Three micro servos in a robot arm are each held by their ears against a 3 mm plate. This piece presses the ears to that plate. 900 are needed a year.

Sizes in mm from the middle of the servo's case:
1. Case 22.8 x 12.2. Ears 32.3 long over both ends, 12.2 wide, 2.5 thick.
2. Two M3 screws pass through the plate at 10 to either side of the case's long axis. Each carries a 6 mm spacer, as thick as the ears.
3. On two of the servos the piece slips over the end of the case from which the flat lead comes out. The lead is 3.6 wide and 1.2 thick, and leaves at one short side.
4. The servo may twist in its seat with 0.18 N m.
5. The ears should be covered out to their tips, so that they don't bend there.

The piece is a clamp ring round a rectangular case, drawn down by two screws. Laser-cut 3 mm acrylic does that without a tool.

The window is 23.1 x 12.5, which is 0.3 over the case each way. At one short side a notch 5 wide and 2 deep lets the lead through, so the collar can be slipped over a servo whose lead is already attached.

Outside, the collar is a rounded slot shape, 36 x 27. At the ears' edges, 6.1 from the long axis, it still reaches 16.5 from the middle, and the ears end at 16.15, so they are covered right to their corners. The 27 width leaves 1.9 mm outside each 3.2 screw hole and 2.1 mm between hole and window. Those lands are narrow, but the spacers stop the collar at the height of the ears, so tightening the screws doesn't bend it.

The part in build123d (millimetres):

```python
"""Servo collar."""

from build123d import *

T = 3  # extruded acrylic sheet, 2.85 to 3.15
CLEAR_D = 3.2
SERVO_L = 22.8
SERVO_W = 12.2
WINDOW_PLAY, LEAD_NOTCH_L, LEAD_NOTCH_W = 0.3, 2, 5
COLLAR_L, COLLAR_W, COLLAR_SCREW_Y = 36, 27, 10


def holes(points, d):
    with BuildSketch(mode=Mode.PRIVATE) as sketch:
        with Locations(*points):
            Circle(d / 2)
    return sketch.sketch


def servo_window(middle=(0, 0), notch=0):
    """Window for a servo's case; notch (1 or -1) is the end at which the lead passes."""
    with BuildSketch(mode=Mode.PRIVATE) as sketch:
        with Locations(middle):
            Rectangle(SERVO_L + WINDOW_PLAY, SERVO_W + WINDOW_PLAY)
            if notch:
                with Locations((notch * (SERVO_L + WINDOW_PLAY) / 2, 0)):
                    Rectangle(2 * LEAD_NOTCH_L, LEAD_NOTCH_W)
    return sketch.sketch


COLLAR_SCREWS = [(0, side * COLLAR_SCREW_Y) for side in (-1, 1)]

with BuildPart() as collar:
    with BuildSketch():
        SlotOverall(COLLAR_L, COLLAR_W)
        add(servo_window(notch=1), mode=Mode.SUBTRACT)
        add(holes(COLLAR_SCREWS, CLEAR_D), mode=Mode.SUBTRACT)
    extrude(amount=T)

result = collar.part
```
